Please design the side wall of a guard round a large chain wheel and its pinion, whose axes stand 308 mm apart.

Heights count from the underside of the guard's floor. The floor is a 3 mm sheet with edge radii of 252.8 mm about the wheel and 102.8 mm about the pinion, joined by tangents; the wall is welded round it. The floor stops 284 mm from the wheel's axis. Beyond that, a separate plate closes the bottom. It lies 5 mm inside the wall, its top is 14 mm high, and it slides up to 5.5 mm toward the lobe's tip when the chain is tensioned. The lid's underside is 110 mm high and rests on its own pillars. The wall keeps fingers out and carries nothing. Indoors, four a year.

The wall only has to close the gap between floor and lid, so 2 mm DC01 is enough. It is one laser-cut strip, about 1.82 m long, rolled round both radii and closed by a single welded seam. The outside radii are 255 and 105 mm, which leaves 0.2 mm to the floor's edge for the weld.

The height is 110 mm, up to the lid's underside.

The sliding plate needs care. It has 5 mm of room and 5.5 mm of travel, so at full travel it would run into a wall of full height. From the floor's end outward I therefore cut the lower edge back by 18 mm. It then passes 4 mm above the plate, and the chain can be tensioned without loosening the guard. The step is cut in the flat strip, before rolling.

The part in CadQuery (millimetres):

```python
"""Guard rim. A rolled strip with one seam, welded round the floor; it is cut away over the sliding plate."""

import math
import cadquery as cq

PAN_CHAIN_CENTRES = 308  # 08B-1
GUARD_R = 255
LOBE_R = 105
GUARD_H = 112
GUARD_T = 2
GUARD_FLOOR_END, GUARD_NOTCH = 284, 18
GUARD_LEAN = math.asin((GUARD_R - LOBE_R) / PAN_CHAIN_CENTRES)
GUARD_NOTCH_AT = (GUARD_FLOOR_END - GUARD_R * math.sin(GUARD_LEAN)) / math.cos(GUARD_LEAN)  # along each straight


def polar(radius, angle, about=(0, 0)):
    return (about[0] + radius * math.cos(math.radians(angle)), about[1] + radius * math.sin(math.radians(angle)))


def guard_outline(inset=0):
    """The guard seen from above: the wheel's circle and the lobe, joined by tangents."""
    lean = math.degrees(GUARD_LEAN)
    wheel = [polar(GUARD_R - inset, angle) for angle in (90 - lean, 180, 270 + lean)]
    lobe = [polar(LOBE_R - inset, angle, about=(PAN_CHAIN_CENTRES, 0)) for angle in (lean - 90, 0, 90 - lean)]
    return (
        cq.Workplane("XY")
        .moveTo(*wheel[0])
        .threePointArc(wheel[1], wheel[2])
        .lineTo(*lobe[0])
        .threePointArc(lobe[1], lobe[2])
        .close()
    )


along = cq.Vector(math.cos(GUARD_LEAN), -math.sin(GUARD_LEAN), 0)
out = cq.Vector(math.sin(GUARD_LEAN), math.cos(GUARD_LEAN), 0)
step = out * GUARD_R + along * GUARD_NOTCH_AT
edge = [step - out * 10, step + out * 10, cq.Vector(PAN_CHAIN_CENTRES + 2 * LOBE_R, step.y + 10, 0)]

notch = (
    cq.Workplane("XY")
    .polyline([(p.x, -p.y) for p in edge] + [(p.x, p.y) for p in edge[::-1]])
    .close()
    .extrude(GUARD_NOTCH)
)
rim = (
    guard_outline()
    .extrude(GUARD_H - GUARD_T)
    .cut(guard_outline(GUARD_T).extrude(GUARD_H - GUARD_T))
    .cut(notch)
)

result = rim
```
